Job: the hinge shaft of one shell of a clamshell grab. It turns with the shell, through 80°, in two greased bronze bushes on the girder.

Measured from mid-length, each half meets:
- a bush from 155 to 264 mm, bore 69.64 mm once clamped;
- an inner hub from 264.5 to 348.5 mm and an outer hub from 400 to 484 mm, both bored 69.5 mm. A 16.5 mm hole crosses the inner hub square to its bore at 314 mm.

The shaft is pushed in from one end through all of them. Both hubs belong to one stiff welded arm. In the hardest squeeze the arm leans 105 kN on its half of the shaft, centred 348 mm from mid-length and within 10° of square to the cross hole. Fine wet ash gets past seals in time. The lathe here is too short for this length, but there is a grinder. 60 a year.

If the arm lent no stiffness, 105 kN at 348 mm would bend the shaft with about 14.5 kN·m at the bush's middle, some 440 MPa. The stiff arm lowers that, but it still calls for 42CrMo4 rather than plain steel.

The shaft keeps one diameter from end to end, because it has to pass through every bore. It is sawn to 968 mm from bright 70 mm bar and ground to 69.43 mm, so it needs no lathe. That gives 0.07 mm of play in the hubs and 0.21 mm in the clamped bushes, where the shaft needs room to bow. The running length between the hubs is induction-hardened against grit.

Two 16.5 mm cross holes at ±314 mm take bolts through the inner hubs, which keep the shaft in and turn it with the shell. In the squeeze the load comes nearly square to these holes, so they lie close to the unstressed middle of the section and cost little strength. Each end has a 10 mm hole, 14 mm deep.

The model, in build123d:

```python
"""Shell shaft."""

import math
from collections import namedtuple
from build123d import *

Drilled = namedtuple("Drilled", "at along d depth thread tapped", defaults=(None, 0))
SIDES = FRONT, REAR = -1, 1


def tan(a):
    return math.tan(math.radians(a))


def through(at, along, d, wall):
    return Drilled(at, along, d, wall + 1)


RUN = 0.07
LEAD_IN = 1
SHAFT_D, SHAFT_EDGE = 69.5, 0.2  # ground from 70 bar, as it is too long for the lathe
SHAFT_Y = 484
CROSS_BOLT_Y = 314
SHAFT_HOLES = [through((SHAFT_D / 2, 0, s * CROSS_BOLT_Y), (-1, 0, 0), 16.5, SHAFT_D) for s in SIDES] + [
    Drilled((0, 0, s * SHAFT_Y), (0, 0, -s), 10, 14) for s in SIDES]


def outline(*corners):
    """A sketch through corners (x, y) or (x, y, fillet radius)."""
    with BuildSketch(mode=Mode.PRIVATE) as sketch:
        Polygon(*[c[:2] for c in corners], align=None)
        for x, y, r in [c for c in corners if len(c) == 3]:
            fillet(sketch.vertices().sort_by_distance((x, y, 0))[0], r)
    return sketch.sketch


def turned(*profile, drilled=()):
    """A piece revolved about z from its half section (diameter, z) or (diameter, z, fillet radius)."""
    with BuildPart() as part:
        with BuildSketch(Plane.XZ):
            add(outline(*[(d / 2, *rest) for d, *rest in profile]))
        revolve(axis=Axis.Z)
        drill(drilled)
    return part.part


def drill(holes):
    """Takes drilled holes, with their points and threads, out of the part in hand."""
    for h in holes:
        mouth = [(h.thread.d / 2, 0), (h.thread.d / 2, h.tapped), (h.d / 2, h.tapped)] if h.thread else [(h.d / 2, 0)]
        section = [(0, 0), *mouth, (h.d / 2, h.depth), (0, h.depth + h.d / 2 / tan(59))]
        tool = Solid.revolve(Face(Wire.make_polygon([(r, 0, z) for r, z in section])), 360, Axis.Z)
        add(tool.moved(Location(Plane(h.at, z_dir=h.along)) * Rot(0, 0, 35)), mode=Mode.SUBTRACT)


def outside(d, z0, z1, edge=LEAD_IN):
    return [(d - 2 * edge, z0), (d, z0 + edge), (d, z1 - edge), (d - 2 * edge, z1)]


result = turned((0, -SHAFT_Y), *outside(SHAFT_D - RUN, -SHAFT_Y, SHAFT_Y, SHAFT_EDGE), (0, SHAFT_Y), drilled=SHAFT_HOLES)
```
